- This part closes the lower end of a vacuum valve's tubular body, carries its axial port and gives the valve disc its seat.
- Datum: the port's face, z = 0, on the axis.
- Port: ISO 2861 KF16 (Ø30, rim 3 mm, 15° back, recess Ø17.2 × 2.5), 16 mm clear bore. The clamp needs the neck free to z = 12.
- Body tube: Ø50.8 outside, Ø47.8 inside, end face at z = 21. Its end is bored Ø49.2 for 0.8 mm. Welded without filler.
- Valve disc: Ø28, lands flat at z = 20. Its rubber ring seals on Ø21.
- Load: the disc presses with about 400 N at most; atmosphere on either side.
- Helium-tight across the seat, after welding and a 150 °C bake.
- 2,500 a year.

One piece turned from 304 bar serves as port, end wall and seat, which saves a weld between them. The end wall is 4 mm thick, from z = 16 to the seat at z = 20.

The tube is located by a lip, Ø49.1 and 0.8 mm long, 0.1 mm smaller than its bore. I turn lip and seat in one chucking, so the seat is square to the body.

The weld at z = 21 is only 1 mm above the seat and may pull it, so the seat is lapped after welding. It is a plain floor, open to a lap from above. The R1 corner at the wall still leaves it flat out to Ø45.8, well beyond the Ø28 disc. The bore's edge has a 0.3 mm chamfer, which ends at Ø16.6, inside the Ø21 sealing line.

The neck is Ø19.05 and runs straight to z = 15, past the clamp. The outer shoulder is rounded to R5.

The model, in FreeCAD:

```python
"""Seat port. Axial KF16 port and the body's rounded end; its floor is the seat."""

from math import radians, tan

import FreeCAD as App
import Part
from FreeCAD import Vector

BREAK = 0.3
PLAY = 0.1
KF_D, KF_RIM, KF_ANGLE, KF_RECESS_D, KF_RECESS = 30, 3, 15, 17.2, 2.5
NECK_D = 19.05
NECK_ROOT = 1
PORT_BORE = 16
KF_BACK = KF_RIM + (KF_D - NECK_D) / 2 * tan(radians(KF_ANGLE))
SHELL_D = 50.8
WALL = 1.5
SHOULDER = 5
SHOULDER_Z = 16
SHELL_BORE = SHELL_D - 2 * WALL
SEAT_Z, STEP_D, STEP_L = 20, 49.2, 0.8  # a step locates each end of the shell and melts into its weld
SHELL_Z = SHOULDER_Z + SHOULDER


def half_section(*corners):
    """Face to revolve about Z, from (diameter, height) corners."""
    points = [Vector(d / 2, 0, z) for d, z in corners]
    return Part.Face(Part.makePolygon(points + points[:1]))


def groove(outside, root, start, width):
    """Corners of a step or groove turned into the outside, from the bottom up."""
    return [(outside, start), (root, start), (root, start + width), (outside, start + width)]


def rims(piece, *corners):
    """The round edges at these (diameter, height) corners."""
    return [e for e in piece.Edges if isinstance(e.Curve, Part.Circle) for d, z in corners
            if abs(e.Curve.Radius - d / 2) + (e.Curve.Center - Vector(0, 0, z)).Length < 0.001]


KF16 = [(PORT_BORE, KF_RECESS), (KF_RECESS_D, KF_RECESS), (KF_RECESS_D, 0), (KF_D, 0), (KF_D, KF_RIM), (NECK_D, KF_BACK)]

lip, top = STEP_D - PLAY, SHELL_Z + STEP_L
port = half_section(*KF16, (NECK_D, SHOULDER_Z), (SHELL_D, SHOULDER_Z), (SHELL_D, top),
                    (SHELL_BORE, top), (SHELL_BORE, SEAT_Z), (PORT_BORE, SEAT_Z)
                    ).revolve(Vector(0, 0, 0), Vector(0, 0, 1), 360)
port = port.makeChamfer(BREAK, rims(port, (KF_D, 0), (PORT_BORE, SEAT_Z)))
port = port.makeFillet(NECK_ROOT, rims(port, (NECK_D, KF_BACK), (NECK_D, SHOULDER_Z), (SHELL_BORE, SEAT_Z)))
port = port.makeFillet(SHOULDER, rims(port, (SHELL_D, SHOULDER_Z)))
step = half_section(*groove(SHELL_D, lip, SHELL_Z, STEP_L)).revolve(Vector(0, 0, 0), Vector(0, 0, 1), 360)

result = port.cut(step)
Part.show(result)
```
